- A small frame holds a piezo bender at the rear and a camera hinge at the front. Each of its two flat flanges has two of these layers, with a 0.023 mm film between.
- Datum: front shoulder of the upright web, behind its 0.7 mm nose, on its mid-plane; u runs back, v toward the bender.
- Web: 0.2 mm thick, 12.2 mm long between its shoulders, with tabs 0.6 mm long at u 3.2 and 11.5.
- Posts: 0.3 mm diameter, at v -0.25 and u 1.25, 1.8, 10.175 and 10.725.
- Bender root: 0.65 mm thick, centred on v 1.2, from u 10.9 to 12.0; it is potted into both flanges. Ahead of it the bender is 0.25 mm thick and must flex freely.
- A moving link comes as near as v 0.53 at the front.
- Load: 0.067 N sideways at the front, reacted at the root; the frame must be at least 1.2 N/mm stiff there.
- 240 V is close by. 40 a year.

The bender's push bends the frame most at the root, by 0.067 N x 10.7 mm = 0.72 N mm, so the flange widens toward the rear: from 1.0 mm to 1.6 mm. On the bender's side its edge runs from v 0.35 to 0.7, clear of the moving link and the flexing ceramic.

Phenolic laminate insulates. It is less stiff than carbon, so width and a 0.13 mm skin make up for it; I estimate 1.4 N/mm for the frame, to be tested. Stress is low, about 5 MPa where a window and a post hole lie side by side just ahead of the root.

At the rear a lug reaches to v 2.4 and hooks round the root. Its slot is 0.75 mm wide, which leaves 0.05 mm of potting at each side, and a 0.2 mm bar closes it behind. Post holes are 0.35 mm and tab slots 0.7 x 0.24 mm. Four windows save weight, with outer rails of 0.2 mm. The laser cuts it all in one flat outline.

CAD program (FreeCAD, mm):

```python
"""Flange skin. X is u and Y is -v, from the brief's datum."""

import FreeCAD as App
import Part
from FreeCAD import Vector

LAMINATE = 0.2
FLANGE_SKIN = 0.13
PLAY, BOND = 0.1, 0.02  # room in slots; a glue line
ROD_D, ROD_HOLE = 0.3, 0.35
ARM_X = -4.9
ARM_Y = -0.6
FRAME_L = 12.2
SPINE_TABS, SPINE_TAB_L = [3.2, 11.5], 0.6
FLANGE_FRONT_V, FLANGE_REAR_V, LUG_V, RAIL = 0.35, 0.7, 2.4, 0.2
FLANGE_FRONT_BACK, FLANGE_REAR_BACK = 0.65, 0.9  # behind the spine, so that a phenolic frame has 1.4 N/mm at the linkage
FLANGE_WINDOWS = [(4.5, 7.4), (7.7, 9.5), (9.8, 10.4)]
BENDER_V = 1.2
ROOT_U = 10.9
SHOULDER_U = 12
PZT, CORE_T = 0.105, 0.04
CHEEK_T = 0.2
BENDER_T = CORE_T + 2 * PZT
ROOT_T = BENDER_T + 2 * CHEEK_T
POST_Y = ARM_Y + LAMINATE / 2 + ROD_D / 2
FRONT_POST_X, REAR_POST_X, TWIN_PITCH = -3.1, 5.55, 0.55
STRIP_POST_X = FRONT_POST_X - TWIN_PITCH
POST_XS = [FRONT_POST_X, REAR_POST_X - TWIN_PITCH / 2, REAR_POST_X + TWIN_PITCH / 2]


def span(x0, x1, height, y=0):
    """Corner points of a rectangle from x0 to x1."""
    return [(x0, y - height / 2), (x1, y - height / 2), (x1, y + height / 2), (x0, y + height / 2)]


thickness = FLANGE_SKIN
windows = FLANGE_WINDOWS


def plate(points):
    """Solid of the skin's thickness on a closed outline."""
    corners = [Vector(x, y, 0) for x, y in points]
    return Part.Face(Part.makePolygon(corners + corners[:1])).extrude(Vector(0, 0, thickness))


def edge(u):
    """Y of the flange's front edge at u."""
    return -FLANGE_FRONT_V - (FLANGE_REAR_V - FLANGE_FRONT_V) * u / ROOT_U


corner = 0.12
slot = (ROOT_T + PLAY) / 2
outline = plate([
    (0, FLANGE_FRONT_BACK),
    (0, edge(0)),
    (ROOT_U, edge(ROOT_U)),
    # slot for the bender's root, with a flared mouth
    (ROOT_U + RAIL, -BENDER_V + slot),
    (SHOULDER_U, -BENDER_V + slot),
    (SHOULDER_U, -BENDER_V - slot),
    (ROOT_U + RAIL, -BENDER_V - slot),
    (ROOT_U, FLANGE_REAR_V - 2 * BENDER_V),
    # lug with chamfered corners
    (ROOT_U, -LUG_V + corner),
    (ROOT_U + corner, -LUG_V),
    (FRAME_L - corner, -LUG_V),
    (FRAME_L, -LUG_V + corner),
    (FRAME_L, FLANGE_REAR_BACK),
])

holes = []
for u in SPINE_TABS:
    half = (SPINE_TAB_L + PLAY) / 2
    holes.append(plate(span(u - half, u + half, LAMINATE + 2 * BOND)))
for x in (STRIP_POST_X, *POST_XS):
    holes.append(Part.makeCylinder(ROD_HOLE / 2, thickness, Vector(x - ARM_X, POST_Y - ARM_Y, 0)))
for u0, u1 in windows:
    holes.append(plate([(u0, -LAMINATE / 2), (u0, edge(u0) + RAIL), (u1, edge(u1) + RAIL), (u1, -LAMINATE / 2)]))
holes.append(plate(span(ROOT_U + RAIL, FRAME_L - RAIL, 2 * RAIL, 2 * RAIL - LUG_V)))

result = outline.cut(holes)
Part.show(result)
```
